- Purpose: one of two fixed hinge points of a mower's engine hood, which swings open by 47 degrees.
- It hangs from the underside of a level steel shelf. The hinge axis is level and 57 mm below that underside.
- A bronze bush, 16 mm in diameter, is clamped to the hood and turns in this part. Its running length, between the hood's boss and the bush's own 28 mm flange, is 10.2 mm.
- Load: half of a 60 kg hood, and on one side a 350 N gas strut as well, so 650 N at worst.
- Dust and rain; opened about once a day.
- Yearly need: 100.

At 650 N the bush presses on the lug with 650/(16 × 9.53) = 4 MPa, so strength decides nothing here. The bush's running length does: 9.53 mm plate leaves 0.7 mm of end float in 10.2 mm, enough for a coated part to turn freely.

The lug is laser cut from S355 and welded by its straight upper edge to the shelf. It is 48 mm wide, which gives a long enough seam against sideways knocks from the open hood. Its lower corners are rounded to 23 mm, and 16 mm of steel remains round the hole at the sides and below.

The hole is cut to 16.25 mm and used as cut. The bronze bush is the part that wears and can be replaced, so the lug needs no lining of its own.

The part in CadQuery (millimetres):

```python
"""Hinge lug. Drawn in side view, in the mower's sizes: x forward, y up from the floor, z through the plate.
The shelf's top is at y = 400, and its underside, to which the lug is welded, at y = 392.06."""

import cadquery as cq

T8 = 7.94
T10 = 9.53
SHELF_Z = 400
HOOD_PIVOT = (-815, 335)
HINGE_BUSH = 16

x, z = HOOD_PIVOT
height = SHELF_Z - T8 - (z - 24)

lug = (
    cq.Workplane("XY")
    .box(48, height, T10, centered=(True, False, False))
    .translate((x, z - 24, 0))
    .edges("|Z and <Y")
    .fillet(23)
)
bush_hole = cq.Workplane("XY").center(*HOOD_PIVOT).circle((HINGE_BUSH + 0.25) / 2).extrude(T10)

result = lug.cut(bush_hole)
```
